This is the side wall of a 400 mm long busway duct, and it ties the inside supports to the covers. Take the middle of its inner face as datum, with y outward: covers seat at z = ±48.5 and are held by M5 bolts at x = ±147, y = 10.5, whose far side no spanner can reach because the covers' edges close over it from y = 21. The joint covers' M5 bolts pass at x = ±182 on the same line and may sit 2 mm off sideways. Support pads, 16 mm square with M6 threads, bear on the inner face at x = ±128, z = ±38, and end pieces take M6 bolts at x = ±168, z = ±38. On one of each section's two side walls, an M8 weld stud stands on the inner face at x = -84, z = 35, pointing inward, and takes the braid that earths the housing. The wall carries half of a 10 kg section, indoors, and 4,000 are needed a year.

Half of 10 kg is only about 50 N, so stiffness and bolt seats decide the shape. A channel gives both: a 97 mm web with two flanges turned outward, which keeps the cover bolts out of the space with live conductors.

I make it from 1.5 mm galvanised DX51D by laser and brake, with 1.5 mm inside radii and a powder coat masked at the contacts. Half of the channels get the earth stud, a part of its own that isn't drawn here: it is welded on before coating, on a spot ground free of zinc, and its thread and the braid's seat round it are masked too. The flanges reach 19.5 mm from the inner face, 1.5 short of the covers' edges.

Since no spanner gets behind the flanges, the holes at x = ±147 are 6.5 mm seats, reamed for press-in M5 nuts. The slots at x = ±182 are 5.5 x 9, so a joint bolt can shift 2 mm either way. Eight 6.6 mm holes in the web take the M6 bolts of the supports and end pieces. The outer flange corners are rounded by 1 mm.

CAD program (build123d, mm):

```python
"""Side channel. Side wall. Inner face on y = 0, flanges toward +y."""

from build123d import *

SHEET = 1.5
BEND_R = 1.5
CORNER_R = 1  # on the corners that a hand meets
LENGTH = 400
HEIGHT = 100
INSIDE = 105  # between the side walls
M5_CLEAR, M6_CLEAR = 5.5, 6.6  # ISO 273 medium
COVER_BOLT_X = 147
COVER_BOLT_Y = 63
SLOT_X = 182  # for the M5 bolts of the joint covers
CHANNEL_HEIGHT = HEIGHT - 2 * SHEET
CHANNEL_FLANGE = 19.5
FLANGE_SLOT = 9  # under the cover's slot and in line with it
SIDE_BOLT_Z = 38  # under and over the middle
SUPPORT_X = 128
ANGLE_BOLT_X = 168
COVER_NUT_HOLE = 6.5
WALL_IN = INSIDE / 2


def folded(plane, corners, thickness=SHEET, radius=BEND_R):
    """Section of a bent strip, from the corners of its middle line."""
    with BuildSketch(plane) as section:
        with BuildLine():
            FilletPolyline(*corners, radius=radius + thickness / 2)
        trace(line_width=thickness)
    return section.sketch


def channel_line():
    """Middle line of the side channel's section."""
    flange = (CHANNEL_HEIGHT - SHEET) / 2
    return [(CHANNEL_FLANGE, -flange), (SHEET / 2, -flange), (SHEET / 2, flange), (CHANNEL_FLANGE, flange)]


with BuildPart() as channel:
    extrude(folded(Plane.YZ, channel_line()), amount=LENGTH / 2, both=True)
    fillet(channel.edges().filter_by(Axis.Z).group_by(Axis.Y)[-1], CORNER_R)
    with BuildSketch():
        with Locations((0, COVER_BOLT_Y - WALL_IN)):
            with GridLocations(2 * COVER_BOLT_X, 0, 2, 1):
                Circle(COVER_NUT_HOLE / 2)  # the cover nuts' reamed seats
            with GridLocations(2 * SLOT_X, 0, 2, 1):
                SlotOverall(FLANGE_SLOT, M5_CLEAR, rotation=90)
    extrude(amount=CHANNEL_HEIGHT / 2, both=True, mode=Mode.SUBTRACT)
    with BuildSketch(Plane.XZ):
        for x in (SUPPORT_X, ANGLE_BOLT_X):
            with GridLocations(2 * x, 2 * SIDE_BOLT_Z, 2, 2):
                Circle(M6_CLEAR / 2)
    extrude(amount=-SHEET, mode=Mode.SUBTRACT)

result = channel.part
```
